A robot's nylon skirt swells in damp air, and its hem must slide on the steel base plate without coming loose. I need the piece that sits at each fixing.

Datum is the plate's top face. The plate is 4 mm thick, with a 2.5 mm plastic cover below it. Both have a slot 14 x 9.5 mm there, and the hem moves 2.5 mm each way along it. Under the cover lies a rubber ring, 9 mm bore and 2 mm thick, to be squeezed by 0.4 mm, then a steel washer 15 mm across. An M5 screw comes up through all of this into a steel rivet nut in the skirt, whose 10 mm head faces down. The screw may pull with 3 kN, none of which may clamp plate or cover.

There are eight to a robot, so 2,400 a year.

The screw has to be fully tight while the joint still slides. So the piece is a flanged steel bush that takes the screw's whole pull between rivet nut and washer.

Its spigot is 4 + 2.5 + 2 - 0.4 = 8.1 mm long. The washer stops on its end with the rubber squeezed by just 0.4 mm. The spigot is 9 mm across, which leaves 0.5 mm across the slot and 2.5 mm each way along it. With a 5.3 mm bore and a 0.3 mm chamfer, its end face has 33 mm² of steel, which carry 3 kN at 90 MPa.

The flange rests on the plate and is 20 mm across. At full travel the slot's far end is 9.5 mm from the bush's middle, so the flange still covers it. It is 2 mm thick and gives the nut's head a steel seat.

All of it is round, so it is turned from S235 bar and zinc-plated.

The model, in OpenSCAD:

```openscad
// Hem bush. Seats a rivet nut of the skirt over its slot, and keeps the screw's pull off the plate and the base cover.

$fn = 96;

PLATE_T = 4;
BUSH_HEAD = [20, 2];  // of the steel bushes that take the pull of the screws in the nylon shells
BUSH_SPIGOT = 9;
BUSH_BORE = 5.3;
HEM_RUBBER = [15, BUSH_SPIGOT, 2];  // the bush's flange slides on the plate; a rubber washer holds the base cover up
HEM_SQUEEZE = 0.4;
COVER_WALL = 2.5;

HEM_BUSH_L = PLATE_T + COVER_WALL + HEM_RUBBER[2] - HEM_SQUEEZE;
edge = 0.3;  // chamfer at both ends

module hem_bush() {
    bore = BUSH_BORE / 2;
    spigot = BUSH_SPIGOT / 2;
    head = BUSH_HEAD[0] / 2;
    top = BUSH_HEAD[1];

    rotate_extrude()
        polygon([
            [bore, -HEM_BUSH_L],
            [spigot - edge, -HEM_BUSH_L],
            [spigot, -HEM_BUSH_L + edge],
            [spigot, 0],
            [head, 0],
            [head, top - edge],
            [head - edge, top],
            [bore, top]
        ]);
}

hem_bush();
```
